A servo motor drives a robot reducer through this shaft, which has no bearing of its own. Distances are forward from the reducer's rear face.

- Motor shaft: 22 mm with a 6 mm key, coming from behind and ending at +5. It must hold the part endwise.
- An oil seal for a 35 mm shaft sits between -11 and -4. Grease lies in front of it and must never reach the motor.
- Three gears: 38 teeth, module 1.75, 20°, shift -0.5, from +66 to +75, with axes 42 mm from the centre. Reduction 3.8.
- On the way: a 36 mm hole up to +20, then two discs with 32 mm holes that orbit by 1.5 mm up to +45, then another 36 mm hole. The part goes in from the rear.
- At most 30 mm may stand out behind the rear face.
- 2,295 rpm; 26 Nm in an emergency stop.
- 5,000 a year.

Everything in front must pass the orbiting discs, which leave a free circle of 29 mm. So the shaft steps down from a 35 mm shank to a 26 mm waist, then to the teeth at 22.4 mm.

A reduction of 3.8 against 38 teeth means ten. So few would be undercut by the hob, and a shift of +0.5 prevents it. The toothed face is 10.5 mm long and overlaps the gears at both ends. Behind it a 14.5 mm neck, just under the tooth root, lets the hob run out. At 26 Nm it sees 26,000 / 599 = 43 MPa.

The 22 mm bore is blind, 34 mm deep, so grease has no way through. An M6 set screw opposite the key holds the part endwise, on the dry side of the seal.

It is turned from 16MnCr5, hobbed, carburised from the seal's land forward, and ground on shank and bore. The set screw's end stays soft.

The part in FreeCAD (millimetres):

```python
"""Input pinion. Heights count forward from its own rear end, which lies 24.5 behind the reducer's rear face."""

import math
import FreeCAD as App
import Part
from FreeCAD import Vector

EDGE = 0.5
DRILL_POINT = 140
MODULE = 1.75
PRESSURE_ANGLE = 20
PINION_TEETH = 10
SHIFT = 0.5  # plus on the pinion, minus on the gears
BACKLASH = 0.03  # off each wheel's teeth at least; as hobbed, a mesh has 0.11 to 0.145 of play, and the quench takes 0.02 back
SINK = 1  # a hole's mouth is this much wider
CENTRE_PILOT, CENTRE_D, CENTRE_MOUTH, CENTRE_DEPTH = 2, 4.25, 6.3, 5  # DIN 332 B 2 x 6.3
PINION_L, PINION_D, PINION_FACE = 100, 22.4, 10.5
SHANK_D, SHANK_L = 35, 39  # h8; the motor adapter's DIN 3760 35 x 47 x 7 seal runs on it
WAIST_D, WAIST_Z, WAIST_TOP = 26, 43.5, 69  # it passes through the discs
MOTOR_BORE, MOTOR_DEPTH = 22, 34  # H7, for a 22 mm servo shaft; blind, so that no grease reaches the motor
KEY_W, KEY_TO, KEY_L = 6, 13.8, 30  # DIN 6885 6 x 6
SET_M = 6
SET_Z = 7
PINION_RELIEF_D, PINION_RELIEF_L = 14.5, 15  # the hob runs out over this neck
CHIP_ROOM_D = 28  # run-out for the keyway

AXIS = Vector(0, 0, 1)


def polar(r, angle):
    return r * math.cos(math.radians(angle)), r * math.sin(math.radians(angle))


def turned(spot, angle):
    c, s = polar(1, angle)
    return spot[0] * c - spot[1] * s, spot[0] * s + spot[1] * c


def half_section(points):
    """A closed outline of (radius, height), ready to revolve."""
    corners = [Vector(r, 0, z) for r, z in points]
    return Part.Face(Part.makePolygon(corners + corners[:1]))


def point_length(d, angle=DRILL_POINT):
    return d / 2 / math.tan(math.radians(angle / 2))


def involute_flank(module, teeth, shift, tip_d, thinning, root_d=None):
    """One flank of the tooth on +X, from root to tip: the hob's fillet (none if root_d is given) and the involute."""
    alpha, pitch_r = math.radians(PRESSURE_ANGLE), module * teeth / 2
    base_r = pitch_r * math.cos(alpha)
    half = module * (math.pi / 4 + shift * math.tan(alpha)) - thinning / 2
    fillet_points = []
    if root_d is None:
        corner = 0.25 * module
        sunk = (1.25 - shift) * module - corner
        across = half + sunk * math.tan(alpha) + corner / math.cos(alpha)
        for k in range(7):
            lean = (math.pi / 2 - alpha) * k / 6
            along = sunk * math.tan(lean)
            cut = (pitch_r - sunk - corner * math.cos(lean), -along - corner * math.sin(lean))
            fillet_points.append(turned(cut, math.degrees((across + along) / pitch_r)))
    start_r = math.hypot(*fillet_points[-1]) if fillet_points else root_d / 2
    roll_0, roll_1 = (math.sqrt(max((r / base_r) ** 2 - 1, 0)) for r in (start_r, tip_d / 2))
    rolls = [roll_0 + (roll_1 - roll_0) * k / 6 for k in range(7)]
    flank = [polar(base_r * math.hypot(1, t), math.degrees(half / pitch_r + math.tan(alpha) - alpha - t + math.atan(t))) for t in rolls]
    return fillet_points[:-1] + flank[:1] if fillet_points else [], flank


def spline(points, angle):
    curve = Part.BSplineCurve()
    curve.interpolate([Vector(*turned(p, angle), 0) for p in points])
    return curve.toShape()


def arc(r, start, end):
    """An arc about the origin, between two angles in degrees."""
    return Part.Arc(*[Vector(*polar(r, a), 0) for a in (start, (start + end) / 2, end)]).toShape()


def toothed(module, teeth, shift, tip_d, thinning, root_d=None, turn=0):
    """The outline of an involute wheel, with a tooth at the angle turn."""
    curves = [c for c in involute_flank(module, teeth, shift, tip_d, thinning, root_d) if c]
    foot, tip = curves[0][0], curves[-1][-1]
    foot_angle, tip_angle = (math.degrees(math.atan2(y, x)) for x, y in (foot, tip))
    edges = []
    for k in range(teeth):
        a = turn + k * 360 / teeth
        for curve in curves:
            edges.append(spline([(x, -y) for x, y in curve], a))
        edges.append(arc(tip_d / 2, a - tip_angle, a + tip_angle))
        for curve in reversed(curves):
            edges.append(spline(curve[::-1], a))
        edges.append(arc(math.hypot(*foot), a + foot_angle, a + 360 / teeth - foot_angle))
    return Part.Face(Part.Wire(edges))


def centre_hole():
    """A 60 degree centre under z = 0, with a 120 degree mouth that guards it."""
    guard = point_length(CENTRE_MOUTH - CENTRE_D, 120)
    cone = guard + point_length(CENTRE_D - CENTRE_PILOT, 60)
    return half_section([(0, 0), (CENTRE_MOUTH / 2, 0), (CENTRE_D / 2, -guard), (CENTRE_PILOT / 2, -cone),
                         (CENTRE_PILOT / 2, point_length(CENTRE_PILOT, 118) - CENTRE_DEPTH), (0, -CENTRE_DEPTH)]).revolve(Vector(), AXIS, 360)


shank, waist, relief, tip, bore, room = (d / 2 for d in (SHANK_D, WAIST_D, PINION_RELIEF_D, PINION_D, MOTOR_BORE, CHIP_ROOM_D))
teeth, teeth_z, centre = toothed(MODULE, PINION_TEETH, SHIFT, PINION_D + 0.1, BACKLASH), PINION_L - PINION_FACE, centre_hole()
part = half_section([(bore + EDGE, 0), (shank - EDGE, 0), (shank, EDGE), (shank, SHANK_L), (waist, WAIST_Z), (waist, WAIST_TOP),
                     (relief, teeth_z - PINION_RELIEF_L), (relief, teeth_z), (tip, teeth_z), (tip, PINION_L - EDGE), (tip - EDGE, PINION_L), (0, PINION_L),
                     (0, MOTOR_DEPTH), (room, MOTOR_DEPTH), (room, KEY_L), (bore, KEY_L), (bore, EDGE)]).revolve(Vector(), AXIS, 360)
part = part.rotated(Vector(), AXIS, 10)  # the seam falls in the keyway and in a tooth gap, so it splits no face

gaps = Part.makeCylinder(PINION_D, PINION_FACE, Vector(0, 0, teeth_z))
gaps = gaps.cut(teeth.translated(Vector(0, 0, teeth_z)).extrude(Vector(0, 0, PINION_FACE)))
keyway = Part.makeBox(KEY_TO, KEY_W, KEY_L, Vector(0, -KEY_W / 2, 0))

# the set screw's tools start 1 mm outside the shank
set_start, inward = Vector(-shank - 1, 0, SET_Z), Vector(1, 0, 0)
set_mouth = (SET_M + SINK) / 2 + 1
set_sink = Part.makeCone(set_mouth, 0, set_mouth, set_start, inward)  # 90 degrees
set_hole = Part.makeCylinder(SET_M / 2, shank + 1, set_start, inward)

for tool in (gaps, keyway, set_sink, set_hole, centre.translated(Vector(0, 0, PINION_L))):
    part = part.cut(tool)

result = part.removeSplitter()
Part.show(result)
```
